The moving top of a six-axis simulator platform needs its deck: a flat face on which a 300 kg seat or cabin stands. At 5 m/s² upwards that load presses with 4.4 kN.

Three cast mounts carry the deck from below, on radii 120° apart. Each mount's foot reaches from 323 to 467 mm out from the centre and 122 mm to each side; its two outer corners are cut off parallel to the deck's long sides, 318 mm from the centre. The foot has M5 threads at 340/±110 and 455/±65 mm (out/across) and takes 6 mm dowels at 380/±110. M6 threads for the payload lie at 420/±110 and 455/0, and must be reached from above.

Between the mounts a welded strip will close the underside, from 200 mm off the centre to the deck's edge. Nothing may stand above the face, and people brush past the edges. Keep it light. Yearly need: 60.

A thick flat plate would be heavy, so the deck is a 4.76 mm sheet of 5052-H32 with folded rims. It is laser-cut, and six rims, 26 mm deep, are folded down. On a long side, 151 mm of bare sheet has a second moment of 1,360 mm⁴; the rim raises it to about 20,000. The rims also turn the cut edges away from people. Their corners stay open, so each is a plain fold with a 6 mm inside radius. But there the rims' ends face outward, across gaps of up to 11 mm, and left square they would be sharp enough to cut someone who brushes past. So the lower corner of each of the twelve ends has a 10 mm radius, cut in the blank, and the ends' edges are rounded by 1 mm with a file before coating.

The outline is a triangle with its corners cut off, 944 × 823 mm, which covers the three feet. A six-sided opening in the middle, with 50 mm corners, saves weight.

Each corner has nine holes: four countersunk for M5, two for dowels and three of 6.6 mm for the payload's screws. An M5 head takes a cone 2.9 mm deep, which the sheet can hold. The holes are drilled after the strips are welded in, as welding moves the sheet. Powder coat comes last, with the dowel holes plugged: they are 5.98 mm for a press fit, and 0.06 mm of coat on the wall would close them to 5.86 mm.

The part in FreeCAD (millimetres):

```python
"""Top plate. One sheet with six rims folded down; z = 0 is the payload face."""

import math
import FreeCAD as App
import Part
from FreeCAD import Vector


def sin(degrees):
    return math.sin(math.radians(degrees))


def cos(degrees):
    return math.cos(math.radians(degrees))


DOWEL_GRIP = 0.02
CLEAR = {2: 2.4, 3: 3.4, 4: 4.5, 5: 5.5, 6: 6.6, 8: 9, 10: 10.5}
SUNK_HEAD = 2.24  # ISO 10642 head, in diameters
TOP_CORNERS = (270, 30, 150)
TOP_T = 4.76
TOP_BEND = 6
RIM_H = 26
RIM_END_RADIUS = 10  # lower corner of each rim's end
TOP_END, TOP_SIDE = 488, 335
OPENING_END, OPENING_SIDE, OPENING_RADIUS = 278, 184, 50
TOP_SCREWS = ((340, 110), (340, -110), (455, 65), (455, -65))
TOP_SCREW = 5
TOP_DOWELS, TOP_DOWEL = ((380, 110), (380, -110)), (6, 12)
PAYLOAD_POINTS, PAYLOAD_SCREW = ((420, 110), (420, -110), (455, 0)), 6


def at_corner(angle, out, across):
    return App.Rotation(Vector(0, 0, 1), angle).multVec(Vector(out, across, 0))


def hexagon(end, side, corners):
    """A triangle whose sides lie `side` from the centre, with its corners cut off at `end`."""
    half = (side - end * cos(60)) / sin(60)
    return [at_corner(corner, end, s * half) for corner in corners for s in (-1, 1)]


def plate(points):
    face = Part.Face(Part.makePolygon(points + points[:1]))
    return face.extrude(Vector(0, 0, -TOP_T))


def spots(points):
    return [at_corner(corner, *point) for corner in TOP_CORNERS for point in points]


TOP_FLAT = hexagon(TOP_END - TOP_BEND - TOP_T, TOP_SIDE - TOP_BEND - TOP_T, TOP_CORNERS)
OPENING = hexagon(OPENING_END, OPENING_SIDE, TOP_CORNERS)
TOP_SCREW_SPOTS, TOP_DOWEL_SPOTS, PAYLOAD_SPOTS = (spots(points) for points in (TOP_SCREWS, TOP_DOWELS, PAYLOAD_POINTS))

outer = TOP_BEND + TOP_T
opening = plate(OPENING)
opening = opening.makeFillet(OPENING_RADIUS, [e for e in opening.Edges if e.BoundBox.ZLength > TOP_T / 2])
top = plate(TOP_FLAT).cut(opening)

rims = []
for start, end in zip(TOP_FLAT, TOP_FLAT[1:] + TOP_FLAT[:1]):
    along = end - start
    outward = along.cross(Vector(0, 0, 1)).normalize()

    def at(out, z):
        return end + outward * out + Vector(0, 0, z)

    profile = Part.Wire([
        Part.Arc(at(0, 0), at(outer * sin(45), outer * cos(45) - outer), at(outer, -outer)).toShape(),
        Part.LineSegment(at(outer, -outer), at(outer, -RIM_H)).toShape(),
        Part.LineSegment(at(outer, -RIM_H), at(TOP_BEND, -RIM_H)).toShape(),
        Part.LineSegment(at(TOP_BEND, -RIM_H), at(TOP_BEND, -outer)).toShape(),
        Part.Arc(at(TOP_BEND, -outer), at(TOP_BEND * sin(45), TOP_BEND * cos(45) - outer), at(0, -TOP_T)).toShape(),
        Part.LineSegment(at(0, -TOP_T), at(0, 0)).toShape(),
    ])
    rims.append(Part.Face(profile).extrude(-along))
top = top.multiFuse(rims).removeSplitter()

# People brush past the rims' ends: their edges are also filed round by 1 before coating
top = top.makeFillet(RIM_END_RADIUS, [e for e in top.Edges if e.CenterOfMass.z < 0.1 - RIM_H and e.Length < 2 * TOP_T])

down = Vector(0, 0, -1)
holes = []
for spot in TOP_SCREW_SPOTS:
    head = SUNK_HEAD * TOP_SCREW / 2
    holes.append(Part.makeCylinder(CLEAR[TOP_SCREW] / 2, TOP_T + 2, spot - down, down))
    holes.append(Part.makeCone(head, 0, head, spot, down))
for spot in TOP_DOWEL_SPOTS:
    holes.append(Part.makeCylinder((TOP_DOWEL[0] - DOWEL_GRIP) / 2, TOP_T + 2, spot - down, down))
for spot in PAYLOAD_SPOTS:
    holes.append(Part.makeCylinder(CLEAR[PAYLOAD_SCREW] / 2, TOP_T + 2, spot - down, down))

result = top.cut(holes)
Part.show(result)
```
